The elbow of a lamp needs its pivot: it holds the upper arm's hub down on the lower arm's body, lets it turn, and lets the cord through. Datum is the body's top face.

Below it, the body is tapped M9 x 0.75, 7.7 mm deep. The lower arm's 7 mm bore opens into this hole from 6.5 mm down. Above it come a 0.3 mm washer and the hub's brass flange, 5 mm thick with a 10 mm reamed bore. On the flange lies a wave spring, 12.6 by 10 mm, which gives its 60 N when 1.4 mm high. Round it the hub has a 13 mm room, open at the top for a tool; the upper arm's bore starts about 8 mm above the datum.

A flat cord, 5.6 by 2.9 mm, passes through and twists as the arm swings. Lifting the lamp by its head puts 2.55 N m of bending on the pivot. It must set the spring without adjustment. 20,000 a year.

A hollow shoulder screw does all of it. It is turned from free-cutting steel, which runs well in the brass bore, and zinc plated.

The shank is 9.96 mm thick and 6.7 mm long: washer, flange and 1.4 mm of spring. Tightened home on its shoulder, the screw sets the spring by itself. The head is 12.6 mm across and 1.2 mm thick, so it covers the spring and passes the 13 mm room.

The cord needs 6.3 mm corner to corner, so the passage is 6.5 mm. That leaves no room for a separate drive, and a 7 mm hexagon is broached into the passage itself, 4 mm deep. The passage is drilled to size afterwards, which clears the broach's chips. Both mouths are flared to spare the cord, and the tip ends at 6.5 mm, where the lower arm's bore begins. At the hexagon's floor the passage would begin with a square edge, 0.25 mm proud of the hexagon's flats, and the twisting cord could chafe on it. So this edge is countersunk at 45° after drilling, and left free of burrs. The countersink is 6.9 mm across, so that its tool passes the flats with 0.05 mm to spare on each side.

The weakest section is the thread's relief, 8 mm outside and 6.5 mm inside. There 2.55 N m gives at most 90 MPa, on top of the tightening pull.

CAD program (FreeCAD, mm):

```python
"""Elbow screw. z = 0 at the shoulder. The cord runs through the hexagon socket, and bends over flared mouths."""

import math

import FreeCAD as App
import Part
from FreeCAD import Vector

PASSAGE = 6.5
SPRING_FITTED = 1.4
BEARING_D = 10
FLANGE_T = 5
THRUST_T = 0.3
SCREW_D = 9
SCREW_PITCH = 0.75
SCREW_L = 6.5
SCREW_RELIEF = 1.3
SHANK_D, SHANK_L, HEAD_D, HEAD_T = BEARING_D - 0.04, THRUST_T + FLANGE_T + SPRING_FITTED, 12.6, 1.2
KEY_AF, KEY_DEEP, MOUTH_D, TIP_MOUTH = 7, 4, 9, 0.4
KEY_MOUTH = 6.9  # countersink of the passage at the hexagon's floor, free of burrs; its tool passes the flats


def threaded_end(diameter, pitch, length, relief):
    """Outline of a thread from its chamfered tip at z = -length, through its relief, to the shoulder at z = 0."""
    r, root = diameter / 2, diameter / 2 - round(0.65 * pitch, 1)
    return [(root, -length), (r, r - root - length), (r, -relief), (root, -relief), (root, 0)]


SCREW_END, SCREW_TOP = (SCREW_D, SCREW_PITCH, SCREW_L, SCREW_RELIEF), SHANK_L + HEAD_T
SCREW_SHANK = [(SHANK_D / 2, 0), (SHANK_D / 2, SHANK_L), (HEAD_D / 2, SHANK_L), (HEAD_D / 2, SCREW_TOP)]

outline = [(PASSAGE / 2 + TIP_MOUTH, -SCREW_L), *threaded_end(*SCREW_END), *SCREW_SHANK, (MOUTH_D / 2, SCREW_TOP),
           (PASSAGE / 2, SCREW_TOP - (MOUTH_D - PASSAGE) / 2), (PASSAGE / 2, TIP_MOUTH - SCREW_L)]
profile = Part.makePolygon([Vector(x, 0, z) for x, z in outline + outline[:1]])
screw = Part.Face(profile).revolve(Vector(0, 0, 0), Vector(0, 0, 1), 360)

key_r = KEY_AF / 2 / math.cos(math.pi / 6)
corners = [Vector(key_r * math.cos(i * math.pi / 3), key_r * math.sin(i * math.pi / 3), SCREW_TOP) for i in range(6)]
socket = Part.Face(Part.makePolygon(corners + corners[:1])).extrude(Vector(0, 0, -KEY_DEEP))

KEY_FLOOR = SCREW_TOP - KEY_DEEP
countersink = Part.makeCone(0, KEY_MOUTH / 2, KEY_MOUTH / 2, Vector(0, 0, KEY_FLOOR - KEY_MOUTH / 2))

result = screw.cut(socket).cut(countersink)
Part.show(result)
```
